A video chip in a small toy drone gives off 0.9 W under a thin plastic roof. This part takes the heat from the chip's soft pad and spreads it over the roof. Origin: midway between two pegs in the roof; mm.
- Pegs: about 1.25 diameter where they meet the part, 22 apart along the body, 0.6 long below its upper face.
- Roof: ABS, 0.95 thick. Inside it curves across the body at about 40 radius and is nearly level along it.
- Pad: 7 x 7, centred 6.5 behind the origin. It needs a flat face 1.16 above the chip, where it is squeezed from 1.5.
- Room: 19 across the body. Two screw posts start 13.3 behind the origin.
- It adds as little mass as possible, and 200,000 are needed a year.

Straight through the roof over the pad alone, the heat would meet about 0.00095 / (0.2 x 49e-6) = 97 K/W. Spread over 17 x 26 mm, that falls to about 11 K/W, so area matters and thickness hardly does. Nearly pure aluminium of 0.3 mm conducts well and weighs about a third of a gram.

The middle is a 7.5 mm flat, just wider than the pad. On each side a 4.8 mm wing bends down 9 degrees, which follows the curved roof closely enough for a thin layer of glue. The 26 mm length stops 0.3 short of the screw posts.

Two 1.5 mm holes drop over the pegs and hold it in place while the glue sets. Strip stock suits a press: it is pierced, notched at the corners, bent with a 0.5 mm inside radius and parted off.

CAD program (FreeCAD, mm):

```python
"""Heat spreader."""

import math
import FreeCAD as App
import Part
from FreeCAD import Vector

SPREADER_FLAT, SPREADER_WING, SPREADER_LONG, SPREADER_T, SPREADER_CORNER = 7.5, 4.8, 26, 0.3, 1
SPREADER_ANGLE, SPREADER_BEND_R = 9, 0.5
PEG_HOLE = 1.5
PEG_PITCH = 22

crease, fall = SPREADER_FLAT / 2, math.radians(SPREADER_ANGLE)
edge = (crease + SPREADER_WING * math.cos(fall), -SPREADER_WING * math.sin(fall))
under = (edge[0] - SPREADER_T * math.sin(fall), edge[1] - SPREADER_T * math.cos(fall))

# Both bend radii share one centre
outer_r = SPREADER_BEND_R + SPREADER_T
bend = (crease - outer_r * math.tan(fall / 2), -outer_r)


def point(x, z):
    return Vector(x, -SPREADER_LONG, z)


def bend_points(radius):
    """Start, middle and end of a bend, from the flat to the wing."""
    return [point(bend[0] + radius * math.sin(a), bend[1] + radius * math.cos(a))
            for a in (0, fall / 2, fall)]


top = bend_points(outer_r)
bottom = bend_points(SPREADER_BEND_R)
section = Part.Wire([
    Part.LineSegment(point(0, 0), top[0]).toShape(),
    Part.Arc(*top).toShape(),
    Part.LineSegment(top[2], point(*edge)).toShape(),
    Part.LineSegment(point(*edge), point(*under)).toShape(),
    Part.LineSegment(point(*under), bottom[2]).toShape(),
    Part.Arc(bottom[2], bottom[1], bottom[0]).toShape(),
    Part.LineSegment(bottom[0], point(0, -SPREADER_T)).toShape(),
    Part.LineSegment(point(0, -SPREADER_T), point(0, 0)).toShape(),
])
half = Part.Face(section).extrude(Vector(0, 2 * SPREADER_LONG, 0))
sheet = half.fuse(half.mirror(Vector(0, 0, 0), Vector(1, 0, 0))).removeSplitter()

# The corner cuts run on past the wing edges
x_in, x_out = edge[0] - SPREADER_CORNER, edge[0] + SPREADER_CORNER
y_end, y_side = SPREADER_LONG / 2, SPREADER_LONG / 2 - 2 * SPREADER_CORNER
corners = [(x_in, y_end), (x_out, y_side), (x_out, -y_side), (x_in, -y_end),
           (-x_in, -y_end), (-x_out, -y_side), (-x_out, y_side), (-x_in, y_end)]
outline = Part.Face(Part.makePolygon([Vector(x, y, -SPREADER_WING) for x, y in corners + corners[:1]]))
sheet = sheet.common(outline.extrude(Vector(0, 0, 2 * SPREADER_WING)))

for y in (-PEG_PITCH / 2, PEG_PITCH / 2):
    sheet = sheet.cut(Part.makeCylinder(PEG_HOLE / 2, 2 * SPREADER_WING, Vector(0, y, -SPREADER_WING)))

result = sheet.removeSplitter()
Part.show(result)
```
